One handle must lock a two-metre cabinet door at four points, by way of a rod that slides 16.3 mm up and down behind the door skin and is driven by a finger 6 mm thick with a nose 10 mm high, at up to 160 N. With the rod at mid-stroke and heights taken from the door's middle, the finger enters at +35 mm, four lock pins with spigots of 5 mm sit at ±300 and ±910 mm and each pull up to 110 N away from the door, and six fixed guides at ±238, ±445 and ±845 mm pass through the rod with necks of 6 mm, whose heads stand 6.8 mm off the skin. The door seal runs 7.25 mm to one side of the rod's centre line and the door's flange 8 mm to the other; this damp edge lies outside the seal, and 300 rods are made a year.

The end pins set the strength. Locked, the upper one stands 73 mm beyond the last guide, so it bends the rod with 110 x 73 = 8,030 N mm. The guide's slot leaves 6.4 mm of width there, and at 6 mm thick that is 38.4 mm³, or 209 MPa. Structural steel S355 carries this; plain soft sheet would be close to yielding.

The width of 13 mm keeps 0.75 mm from the seal and 1.5 mm from the flange. The thickness leaves 0.8 mm under the guide heads for plate tolerance and zinc.

The slots are 6.6 mm wide and 24.3 mm long, which gives the necks 1 mm to spare at each end of the stroke. The finger's window is 7 x 10.4 mm, so little of the handle's movement is lost.

The rod is 1,876 mm long, laser-cut flat. Its pins are plug-welded into holes of 5 mm, and the whole is then hot-dip galvanised, because the edge gets wet.

CAD program (build123d, mm):

```python
"""Lock rod. As it stands locked; it drops to open."""

import math
from build123d import *

STATIONS = (-910, -300, 300, 910)  # lock pins, from the door's middle with the rod at mid-stroke
ROD_W, ROD_T, ROD_L, ROD_PLAY, SLOT_PLAY, SLOT_SPARE = 13, 6, 1876, 0.4, 0.3, 1  # the play allows for thick plate and its zinc
GUIDES = (-845, -445, -238, 238, 445, 845)
GUIDE_D = 6
LOCK_SPIGOT = 5
PIVOT_Z = 35
LEVER_SWING = 48
FINGER_L = 20
FINGER_T = 6
FINGER_NOSE = 10
ROD_TRAVEL = 2 * FINGER_L * math.sin(math.radians(LEVER_SWING / 2))
CUT = Mode.SUBTRACT


def facing(y):
    """Sketch plane in x and z; it extrudes toward the front."""
    return Plane.XZ.offset(-y)


def rounds(plane, points, d, depth, mode=Mode.ADD):
    with BuildSketch(plane) as circles:
        with Locations(*points):
            Circle(d / 2)
    extrude(circles.sketch, depth, dir=plane.z_dir, mode=mode)


def holes(plane, points, d, depth):
    rounds(plane, points, d, depth, CUT)


def pads(plane, points, w, h, depth, r=0, mode=Mode.ADD):
    with BuildSketch(plane) as outlines:
        with Locations(*points):
            RectangleRounded(w, h, r) if r else Rectangle(w, h)
    extrude(outlines.sketch, depth, dir=plane.z_dir, mode=mode)


def windows(plane, points, w, h, depth, r=0):
    pads(plane, points, w, h, depth, r, CUT)


def slots(plane, points, length, width, depth, turn=0):
    with BuildSketch(plane) as outlines:
        with Locations(*points):
            SlotOverall(length, width, rotation=turn)
    extrude(outlines.sketch, depth, dir=plane.z_dir, mode=CUT)


lift = ROD_TRAVEL / 2
with BuildPart() as rod:
    pads(facing(0), [(0, lift)], ROD_W, ROD_L, -ROD_T, 2)
    slots(facing(0), [(0, z + lift) for z in GUIDES], ROD_TRAVEL + GUIDE_D + 2 * SLOT_SPARE, GUIDE_D + 2 * SLOT_PLAY, -ROD_T, 90)
    windows(facing(0), [(0, PIVOT_Z + lift)], FINGER_T + 1, FINGER_NOSE + ROD_PLAY, -ROD_T)
    holes(facing(0), [(0, z + lift) for z in STATIONS], LOCK_SPIGOT, -ROD_T)

result = rod.part
```
